In a dry vacuum pump an orbiting spiral squeezes gas against this fixed one, which also closes the housing.

- Datum: joint face on the shaft axis, forward positive; sides seen from the front.
- Housing: 214 mm bore behind the face; four M6 threads and a 4 mm dowel on a 113 mm radius. A 209 × 3 mm O-ring round the spigot seals the bore.
- Orbiting wrap: 4 mm thick, 20 mm pitch, from a floor at −28.2 to tips at 15.8, circling at 6 mm radius. Flank gap 0.15 mm, tip gap 0.2 mm.
- Tip seal: 1.9 × 2 mm strip on 2 mm foam.
- Gas enters round the rim. It leaves leftward through an M26 × 1.5 fitting at 37, 15 mm below the axis, seated 112 mm out; an 18 mm pad closes the outlet.
- Another, at 42, tilted up 25° and 22 mm above the axis, admits ballast air.
- Cowl: M4 screws at 54, 96 mm above and below the axis.
- Vacuum load: 0.1 × π × 107² = 3,600 N. Fan air cools the front.
- 4,000 a year.

One part has to be spiral, lid, cooler and valve block, so I cast it in A356 in a permanent die. Fins, port bosses and a rough channel come from the die; the sealing and running surfaces are machined, then anodised.

The channel must pass a 4 mm wrap on a 6 mm orbit with 0.15 mm to spare on each side: 4 + 12 + 0.3 = 16.3 mm. At 20 mm pitch that leaves a wall of 3.7 mm. Its seal groove is 2 mm wide, with 0.85 mm on each side, and 3.3 mm deep. Small bumps pinch the strip, so it stays in when the scroll is turned face down.

The spigot is only 0.02 mm smaller in radius than the housing's bore, because any offset comes straight out of the flank gap. A dowel sets the angle.

Gas enters by a window in the rim and leaves by a 12 mm hole near the centre, which meets a cross passage to a 14 mm valve seat. Ten radial fins, 28 mm high, fill the back where the ports leave room.

CAD program (FreeCAD, mm):

```python
"""Fixed scroll. x runs forward along the shaft from 6 mm behind the joint face, so the brief's places are x - 6."""

import FreeCAD as App
import Part
from FreeCAD import Vector
from math import ceil, cos, radians, sin, sqrt, tan

X, Z = Vector(1, 0, 0), Vector(0, 0, 1)

JOINT = 6
FLANGE_R = 120.5
SPIGOT_R = 107
SCREW_R = 113
DRAFT = 1.5
THROW, WRAP_T, WRAP_H, QUARTERS, FIRST_R, SHIFT = 6, 4, 44, 16, 10, (-5, -3)  # 257 cm3 a turn
PITCH = 2 * (WRAP_T + THROW)
FLANK_GAP = 0.15
CHANNEL, INTAKE = WRAP_T / 2 + THROW + FLANK_GAP, 0.45  # half its width; quarters that it runs on past the wrap
GROOVE_W = 2
GROOVE_H = 3.3
PINCH_W, PINCH_R = 1.8, 3
TIPS = -22
FLOOR = TIPS + WRAP_H
NOSE_R, REGISTER, FLANGE_BACK, BACK, FIN_TOP, POST_TOP, POST_Z = 100, -6, 18, 30, 58, 60, 96
SCROLL_FINS = (20, 35, 75, 90, 105)
GLAND_W = 4
GLAND_H = 2.3
PORT, PORT_D, PORT_PITCH, PORT_L, PORT_BOSS, PORT_GLAND = 112, 26, 1.5, 14, 18, (32.4, 1.9)
PORT_CLEAR = (26.4, 3)  # a counterbore for the plain collar under each shoulder
EXHAUST = App.Placement(Vector(43, 0, -15), App.Rotation(X, 90))
BALLAST_TILT, BALLAST_OFF = 25, 22
BALLAST = App.Placement(Vector(48, 0, 0), App.Rotation(X, 90 - BALLAST_TILT))
BALLAST = BALLAST * App.Placement(Vector(0, BALLAST_OFF, 0), App.Rotation())
PAD_D = 18
PAD_T = 8
SPRING_L = 10
BALLAST_LIFT = 1.5
BYPASS = (7, 8, 2)
EXHAUST_SEAT, BALLAST_PORT = PORT - PORT_L - SPRING_L - PAD_T, 57
SEAT_D = 14


def polar(r, angle, centre=(0, 0)):
    return centre[0] + r * cos(radians(angle)), centre[1] + r * sin(radians(angle))


def slope(length, angle=DRAFT):
    return length * tan(radians(angle))


SCROLL_SCREWS = [polar(SCREW_R, a) for a in (55, 125, 235, 305)]
COWL_SCREWS = [(0, POST_Z), (0, -POST_Z)]
SCROLL_DOWEL = polar(SCREW_R, 290)
PITCHES = {3: 0.5, 4: 0.7, 5: 0.8, 6: 1, 8: 1.25}


def turned(profile, axis=Z):
    """A solid of revolution: (r, z) points about Z, or (r, x) points about X."""
    points = [Vector(h, -r, 0) if axis == X else Vector(r, 0, h) for r, h in profile]
    return Part.Face(Part.makePolygon([*points, points[0]])).revolve(Vector(0, 0, 0), axis, 360)


def bore(plane, d, z0, z1, x=0):
    """A cylinder along the plane's normal, from z0 to z1."""
    return Part.makeCylinder(d / 2, z1 - z0, Vector(x, 0, z0)).transformed(plane.toMatrix())


def peg(x, at, r, length, angle=DRAFT):
    """A drafted boss that narrows from station x along the shaft."""
    return Part.makeCone(r, r - slope(length, angle), length, Vector(x, *at), X)


def hole(at, along, d, depth, tap=0, sink=0):
    """A drilled hole; tap is the depth of its thread, sink the diameter of its countersink."""
    return {"at": at, "along": along, "d": d, "depth": depth, "tap": tap, "sink": sink}


def drilled(holes):
    """What the drills, taps and reamers take out."""
    cuts = []
    for h in holes:
        r, core = h["d"] / 2, (h["d"] - PITCHES[h["d"]] if h["tap"] else h["d"]) / 2
        thread = [(r, h["tap"]), (core, h["tap"])] if h["tap"] else []
        mouth = [(h["sink"] / 2 + 0.5, -0.5), (r, h["sink"] / 2 - r)] if h["sink"] else [(r, -0.5)]
        cut = turned([(0, -0.5), *mouth, *thread, (core, h["depth"]), (0, h["depth"] + 0.6 * core)])
        cuts.append(cut.transformed(App.Placement(h["at"], App.Rotation(Z, h["along"])).toMatrix()))
    return cuts


def port_cut(depth):
    """A threaded port with its O-ring recess, down from z = 0."""
    r, core, gland, clear = PORT_D / 2, (PORT_D - PORT_PITCH) / 2, PORT_GLAND[0] / 2, PORT_CLEAR[0] / 2
    return turned([(0, 1), (gland, 1), (gland, -PORT_GLAND[1]), (clear, -PORT_GLAND[1]), (clear, -PORT_CLEAR[1]), (r, -PORT_CLEAR[1]),
                   (r, -PORT_L - 1), (core, -PORT_L - 1), (core, -depth), (0, -depth)])


def quarter(k):
    """Centre, radius and start angle of the wrap's k-th quarter circle. Seen from the fan it unwinds clockwise, so a shaft that turns the other way drives the pockets inward."""
    return polar(PITCH / 8 * sqrt(2), 225 - 90 * k, SHIFT), FIRST_R + k * PITCH / 4, -90 * k


def spiral(s, offset=0):
    """The point s quarters along the wrap's middle line, offset outward."""
    centre, r, start = quarter(int(s))
    return polar(r + offset, start - 90 * (s - int(s)), centre)


def arc(x, points):
    """The edge through three (y, z) points at station x."""
    return Part.Arc(*[Vector(x, *p) for p in points]).toShape()


def spiral_line(start, end, offset):
    marks = [start, *range(int(start) + 1, ceil(end)), end]
    return [arc(TIPS, [spiral(s, offset) for s in (a, (a + b) / 2, b)]) for a, b in zip(marks, marks[1:])]


def band(start, end, half, offset=0):
    """A strip with round ends along the spiral."""
    inner, outer = [spiral_line(start, end, offset + side) for side in (-half, half)]
    first, last = [arc(TIPS, [spiral(s, offset - half), polar(half, -90 * s - turn, spiral(s, offset)), spiral(s, offset + half)])
                   for s, turn in ((start, -90), (end, 90))]
    return Part.Face(Part.Wire([*inner, last, *reversed(outer), first]))


def seal_groove(start, end, offset=0):
    """A tip seal's groove. Each half turn two bumps pinch the strip, so that it stays in with the scroll face down."""
    bumps = [Part.makeCylinder(PINCH_R, GROOVE_H, Vector(TIPS, *spiral(k + 0.5, offset + side * (PINCH_W / 2 + PINCH_R))), X)
             for k in range(int(start) + 1, end, 2) for side in (-1, 1)]
    return band(start, end, GROOVE_W / 2, offset).extrude(X * GROOVE_H).cut(bumps)


def ring(r0, r1, x0, x1):
    return [(r0, x0), (r1, x0), (r1, x1), (r0, x1)]


def port_boss(plane, r, start, end):
    """A boss round a port's passage, standing on the fixed scroll's flange."""
    foot, lean = FLANGE_BACK - 1 - plane.Base.x, slope(50)
    z = start - lean
    low, high = Vector(*polar(r, -88), z), Vector(*polar(r, 88), z)
    nose = Part.Arc(low, Vector(r, 0, z), high).toShape()
    sides = Part.makePolygon([high, Vector(foot, r - foot / 28, z), Vector(foot, foot / 28 - r, z), low])
    boss = Part.Face(Part.Wire([nose, *sides.Edges])).extrude(Vector(0, 0, end - start + 2 * lean))
    outline = [(foot, start - lean), (foot + 50, start), (foot + 50, end), (foot, end + lean), (foot, start - lean)]
    drafted = Part.Face(Part.makePolygon([Vector(a, -30, c) for a, c in outline])).extrude(Vector(0, 60, 0))
    boss = boss.common(drafted).transformed(plane.toMatrix())
    return boss.common(peg(FLANGE_BACK - 1, (0, 0), FLANGE_R - 0.6, 52, 1))


def slot(x, angle, inner, outer, r):
    """A radial slot's outline at station x; inner and outer are the centres of its round ends."""
    a, b = polar(inner, angle), polar(outer, angle)
    p = [polar(r, angle + turn, a) for turn in (90, 180, 270)] + [polar(r, angle + turn, b) for turn in (-90, 0, 90)]
    return Part.Wire([arc(x, p[:3]), Part.makeLine(Vector(x, *p[2]), Vector(x, *p[3])),
                      arc(x, p[3:]), Part.makeLine(Vector(x, *p[5]), Vector(x, *p[0]))])


def fixed_scroll_casting():
    """The outside as cast"""
    body = turned([(0, TIPS - 1), (NOSE_R + 0.8, TIPS - 1), (NOSE_R + 1.3, REGISTER - 1), (SPIGOT_R + 1, REGISTER - 1), (SPIGOT_R + 1.4, JOINT - 1), (FLANGE_R + 1.4, JOINT - 1),
                   (FLANGE_R + 1.1, FLANGE_BACK), (SPIGOT_R, FLANGE_BACK), (SPIGOT_R - 0.4, BACK), (0, BACK)], X)
    fins = []
    r = 5.5 / 2
    for angle in SCROLL_FINS:
        inner = 76 - 56 / 2 + r
        outer = POST_Z if angle == 90 else 76 + 56 / 2 - r  # the fins at 90 degrees end in the cowl's posts
        for side in (-1, 1):
            foot = slot(BACK, side * angle, inner, outer, r)
            top = slot(FIN_TOP, side * angle, inner, outer, r - slope(FIN_TOP - BACK, 2))
            fins.append(Part.makeLoft([foot, top], True, True))
    posts = [peg(BACK, p, 8, POST_TOP - BACK, 2) for p in COWL_SCREWS]
    bosses = [port_boss(EXHAUST, PORT_BOSS, 76, PORT + 0.6), port_boss(EXHAUST, 12, -12, 80),
              port_boss(BALLAST, PORT_BOSS, 77, PORT + 0.6), port_boss(BALLAST, 7, BALLAST_PORT - 9, 80)]
    return body.multiFuse([*fins, *posts, *bosses])


WINDOW, WINDOW_H = (QUARTERS + 0.17, QUARTERS + INTAKE, CHANNEL, 8), 14  # where the gas comes in through the rim
FIXED_GROOVE = (1, QUARTERS + 4)
BALLAST_CHAMBER, SPRING_SEAT = PORT - PORT_L - PAD_T - BALLAST_LIFT, PORT - PORT_L - PAD_T - SPRING_L
FIXED_HOLES = [
    *[hole(Vector(JOINT, *p), X, 6.6, 13) for p in SCROLL_SCREWS], hole(Vector(JOINT, *SCROLL_DOWEL), X, 4.02, 14, sink=6),
    *[hole(Vector(POST_TOP, *p), Vector(-1, 0, 0), 4, 12, 10) for p in COWL_SCREWS]]
DISCHARGE = hole(Vector(FLOOR, *spiral(0.5)), X, 12, EXHAUST.Base.x - FLOOR)
bleed_at = BALLAST.multVec(Vector(0, 0, BALLAST_PORT))
BLEED = hole(Vector(FLOOR, bleed_at.y, bleed_at.z), X, 4, BALLAST.Base.x - FLOOR)
PASSAGES = [hole(plane.multVec(Vector(0, 0, start)), plane.Rotation.multVec(Vector(0, 0, -1)), d, start - end)
            for plane, d, start, end in ((EXHAUST, SEAT_D, EXHAUST_SEAT, -3), (BALLAST, 5, SPRING_SEAT, BALLAST_PORT - 2))]
FIXED_TURNING = [(0, TIPS), (NOSE_R, TIPS), (NOSE_R, REGISTER), (SPIGOT_R - 0.52, REGISTER), (SPIGOT_R - 0.02, REGISTER + 0.5), (SPIGOT_R - 0.02, JOINT), (FLANGE_R, JOINT), (FLANGE_R, FLANGE_BACK + 1)]
MAIN_GLAND = ring(SPIGOT_R - GLAND_H, SPIGOT_R, -3, -3 + GLAND_W)

scroll = fixed_scroll_casting()
scroll = scroll.cut([turned([*FIXED_TURNING, (FLANGE_R + 2, FLANGE_BACK + 1), (FLANGE_R + 2, TIPS - 2), (0, TIPS - 2)], X), turned(MAIN_GLAND, X)])
scroll = scroll.cut(band(0, QUARTERS + INTAKE, CHANNEL).extrude(X * WRAP_H))
scroll = scroll.cut(band(*WINDOW).extrude(X * WINDOW_H))
scroll = scroll.cut(seal_groove(*FIXED_GROOVE, -PITCH / 2))
for plane, depth in ((EXHAUST, PORT - EXHAUST_SEAT), (BALLAST, PORT_L + 4)):
    mouth = plane * App.Placement(Vector(0, 0, PORT), App.Rotation())
    scroll = scroll.cut([port_cut(depth).transformed(mouth.toMatrix()), bore(plane, 40, PORT, PORT + 5)])
scroll = scroll.cut([bore(BALLAST, PAD_D + 1, BALLAST_CHAMBER, PORT), bore(BALLAST, 8, SPRING_SEAT, PORT)])
scroll = scroll.cut(bore(BALLAST, BYPASS[1], BALLAST_CHAMBER - BYPASS[2], PORT, -BYPASS[0]))
scroll = scroll.cut(drilled([*FIXED_HOLES, DISCHARGE, BLEED, *PASSAGES]))

result = scroll.removeSplitter()
Part.show(result)
```
